Each detachable wing of our aircraft slides on two tubes, which carry all bending. What remains is to stop it from sliding off, and that is this part's job.

Take the axis of the lock pin as datum. The pin is 6 mm across, stands upright in the fuselage's fairing, and is pulled by hand each time the wing comes off. The wing's end plate is 2 thick; its outboard face is 26 from the pin's axis, and it has a slot of 16.3 × 4.3. The pocket round the pin is 17 wide and 5 high, and reaches 9 beyond the pin's axis. The front tube's sleeve, 32 across, passes through the end plate; its axis is 27.1 aft of the pin's axis and 4.6 above the middle of the slot.

Wing and boom weigh 3.1 kg, so at 5.7 g they pull with about 175 N. The tubes locate the wing fore and aft, and the pin must not fight them. It is used in rain. Make 300 a year.

A flat profile with one hole needs no milling. I laser it from 4 mm aluminium 7075-T6, tumble the edges and anodise it against rain and wear from the pin.

The tongue is 16 wide with a round nose of radius 8, which leaves 1 mm in front of it in the pocket. At the other end shoulders 22 wide and 8 long bear on the outboard face of the end plate, so the pull goes into the plate by contact and the adhesive only keeps the tongue in place. The front tube's sleeve sets their width: at 23 the upper edge of the rear one would run 0.2 mm into it. At 22 it clears the sleeve by 0.3 mm, and 2.85 mm a side still bear on the plate.

The pin's hole is a short slot. Along the span it is 6.3, which limits how far the wing can shift. Fore and aft it is 7.6, so the pin enters even if the tubes place the wing a little off.

Beside the slot 8.4 × 4 mm remain. 175 N over 33.6 mm² is 5 MPa, so handling and fit set the size and not strength.

CAD program (CadQuery, mm):

```python
"""Wing tongue."""

import cadquery as cq

LAMINATE = 2
INNER_X0 = 168
LOCK_X = 144
LOCK_D = 6
TONGUE_T = 4
TONGUE_WIDTH = 16

inner = INNER_X0 + LAMINATE - LOCK_X
half = TONGUE_WIDTH / 2
shoulder = half + 3  # the shoulders bear on the end plate's outboard face, and clear the front tube's sleeve

result = (
    cq.Workplane("XY")
    .moveTo(0, -half)
    .lineTo(inner, -half)
    .lineTo(inner, -shoulder)
    .lineTo(inner + 8, -shoulder)
    .lineTo(inner + 8, shoulder)
    .lineTo(inner, shoulder)
    .lineTo(inner, half)
    .lineTo(0, half)
    .threePointArc((-half, 0), (0, -half))
    .close()
    .moveTo(0, 0)
    .slot2D(LOCK_D + 1.6, LOCK_D + 0.3, 90)
    .extrude(TONGUE_T / 2, both=True)
)
```
